We need 20,000 a year of the fixed foot of a small outrunner motor, which carries the stator and guides the rotor's 2 mm shaft. Heights count from the face that stands on the quadcopter's arm. The arm is 3 mm thick, with four 2.2 mm holes on a 12 mm circle. Two 2 x 5 x 2.5 mm ball bearings sit with the lower one's underside at 1.6 mm and the upper one's top at 12.5 mm. The stator fills 5.5 to 12.5 mm; its bore is 6.6 mm with a flat 3.1 mm from the axis. Its copper hangs down to 4.1 mm and comes in to 4.15 mm from the axis, and three 1.4 mm leads must get out below it. A 4 mm clip is pushed sideways onto the shaft under the lower bearing, starting 1.7 mm off centre. The rotor pulls up with 2.8 N and twists with up to 0.036 N m, and the motor runs hot.

Both bearings must share one axis, so foot and tube are one piece, turned from aluminium 6061-T6, which also carries heat to the arm.

- **Bearing seats:** 4.987 mm, a light press. The bore between them narrows to 4.2 mm, and that step takes thrust from the lower bearing and landing knocks from the upper.
- **Stator seat:** the 8 mm neck passes inside the copper and gives the stack a ledge at 5.5 mm. The 6.56 mm tube above has a milled flat that sets the stator's angle.
- **Foot:** 16.4 mm across and 2.5 mm thick, so 1.6 mm stays free under the copper for the leads. Four scallops save mass and let leads and air through, yet leave about 1.2 mm round each M2 thread.
- **Recess:** 7.6 mm wide underneath. The clip reaches 3.7 mm from the axis as it goes in, and the recess gives it 3.8.

The model, in OpenSCAD:

```openscad
// Motor base. A four-armed foot with the bearing tube; the leads leave through a scallop.

$fn = 96;
eps = 0.01;

MOTOR_PCD = 12;
BASE_D = 16.4;
BASE_T = 2.5;
SCALLOP_R = 4.5;
SCALLOP_AT = 9.4;
NECK_D = 8;
TUBE_D = 6.56;
STEP_D = 4.2;
RECESS_D = 7.6;
RECESS_DEEP = 1.6;
BEARING_D = 5;
BEARING_W = 2.5;
SEAT_PRESS = 0.013;
STATOR_Z = 5.5;
SHEET_T = 0.35;
SHEETS = 20;
STATOR_H = SHEET_T * SHEETS;
TUBE_TOP = STATOR_Z + STATOR_H;
KEY_FLAT = 0.2;  // on the tube and in the stack's bore: it clocks the teeth to the leads' scallop

module base_profile() {
    lead = 0.2;
    seat = (BEARING_D - SEAT_PRESS) / 2;
    polygon([
        [RECESS_D / 2, 0],
        [BASE_D / 2, 0],
        [BASE_D / 2, BASE_T - 0.3],
        [BASE_D / 2 - 0.3, BASE_T],
        [NECK_D / 2 + 0.6, BASE_T],
        [NECK_D / 2, BASE_T + 0.6],
        [NECK_D / 2, STATOR_Z],
        [TUBE_D / 2, STATOR_Z],
        [TUBE_D / 2, TUBE_TOP - lead],
        [TUBE_D / 2 - lead, TUBE_TOP],
        [seat + lead, TUBE_TOP],
        [seat, TUBE_TOP - lead],
        [seat, TUBE_TOP - BEARING_W],
        [STEP_D / 2, TUBE_TOP - BEARING_W],
        [STEP_D / 2, RECESS_DEEP + BEARING_W],
        [seat, RECESS_DEEP + BEARING_W],
        [seat, RECESS_DEEP + lead],
        [seat + lead, RECESS_DEEP],
        [RECESS_D / 2, RECESS_DEEP],
    ]);
}

module base() {
    difference() {
        rotate_extrude() base_profile();

        for (a = [0 : 90 : 270]) {
            rotate([0, 0, a])
                translate([SCALLOP_AT, 0, -eps])
                    cylinder(r = SCALLOP_R, h = BASE_T + 2 * eps);
            rotate([0, 0, a + 45])
                translate([MOTOR_PCD / 2, 0, -eps])
                    cylinder(r = 1, h = BASE_T + 2 * eps);
        }

        translate([TUBE_D / 2 - KEY_FLAT, -TUBE_D / 2, STATOR_Z])
            cube([1, TUBE_D, STATOR_H + eps]);
    }
}

base();
```
